At the stern of our inspection ROV the two side plates need a cross member that keeps them square, yet leaves the way out nearly free.

Datum: y from the centre line, z up from the floor. The side plates' inner faces are at y ±220, with M5 screws at x 280 and z 47, 145 and 243. The base's top is at z 27.5 and the deck's underside at z 262.5; neither is screwed to this part. Along x there is room from 272 to 306.

An electronics pod, 170 mm across on an axis at z 124, slides out aft through it for service. Two thruster ducts also pass through its plane. They reach y ±200 and lie between z 103 and 227.

Side thrust racks the hull with 105 N. Two more cross plates, 200 mm wide and bored for the pod, share that, so count on 35 N here. Sea and fresh water; 60 a year.

This is a window with as much opening as the rim can spare. I rout it from 15 mm HDPE, which is nearly weightless in water and doesn't corrode.

The outline, 440 x 235 mm, fills the gap between base, deck and sides. The window reaches y ±204, 4 mm outside the ducts, and leaves posts 16 mm wide. A 174 mm circle about the pod's axis dips into the bottom rail and gives the pod 2 mm all round. The rail is 28.5 mm high elsewhere and 9.5 mm under the circle. The corners where circle and window meet are rounded to 10 mm, so that the pod doesn't catch.

Each post takes half of the 35 N. At the top screw, 90 mm from mid-height, that is 17.5 x 90 = 1,575 N mm on 427 mm³ beside the hole, or 3.7 MPa, which HDPE bears. The M5 threads at z 145 and 243 go right through the posts; the lowest is blind, in the solid rail.

The part in CadQuery (millimetres):

```python
"""Stern frame. x and y here are the brief's y and z; the plate grows aft along z, from the brief's x 272.5."""

import cadquery as cq

PITCH = 0.8  # M5, metric coarse
TAP_D = 5
TAP_DEPTH = 16  # depth of full thread
SIDES = (-1, 1)  # port, starboard
T = 15  # HDPE plate
INSIDE = 220  # centre to the inner face of a side plate
BASE_Z, DECK_Z = 12.5, 262.5  # undersides
BASE_TOP = BASE_Z + T
PLATE_EDGE = 2
STERN_SCREWS_Z = (47, 145, 243)
STERN_WINDOW = [(-204, 56, 10), (204, 56, 10), (204, 251, 6), (-204, 251, 6)]
POD_Z = 124
POD_D = 170
STERN_RELIEF_D = POD_D + 4  # lets the pod out


def rounded(corners):
    """A plate-thick polygon through (x, y, radius)."""
    body = cq.Workplane("XY").polyline([c[:2] for c in corners]).close().extrude(T)
    for x, y, r in corners:
        body = body.edges(cq.selectors.NearestToPointSelector((x, y, T / 2))).fillet(r)
    return body


def tap_drill():
    """Diameter and depth of the drilled hole under a thread."""
    return round((TAP_D - PITCH) * 20) / 20, TAP_DEPTH + 2 * PITCH


window = (
    rounded(STERN_WINDOW)
    .union(cq.Workplane("XY").center(0, POD_Z).circle(STERN_RELIEF_D / 2).extrude(T))
    .edges("|Z")
    .filter(lambda e: 1 < abs(e.Center().x) < STERN_RELIEF_D / 2)
    .fillet(10)
)

plate = (
    rounded([(-INSIDE, BASE_TOP, 4), (INSIDE, BASE_TOP, 4), (INSIDE, DECK_Z, 4), (-INSIDE, DECK_Z, 4)])
    .cut(window)
    .faces("|Z")
    .edges()
    .fillet(PLATE_EDGE)
)

# Threads at their major diameter; a blind one ends in its tap drill's point.
drill_d, drill_depth = tap_drill()
for s in SIDES:
    side = cq.Workplane("YZ", origin=(s * INSIDE, 0, T / 2))
    for z in STERN_SCREWS_Z:
        through = z > STERN_WINDOW[0][1]
        depth = TAP_DEPTH + 1 if through else TAP_DEPTH
        plate = plate.cut(side.pushPoints([(z, 0)]).circle(TAP_D / 2).extrude(-s * depth))
        if not through:
            point = cq.Solid.makeCone(
                drill_d / 2,
                0,
                0.3 * drill_d,
                pnt=cq.Vector(s * (INSIDE - drill_depth), z, T / 2),
                dir=cq.Vector(-s, 0, 0),
            )
            drill = side.pushPoints([(z, 0)]).circle(drill_d / 2).extrude(-s * drill_depth)
            plate = plate.cut(drill.union(cq.Workplane(obj=point)))

result = plate
```
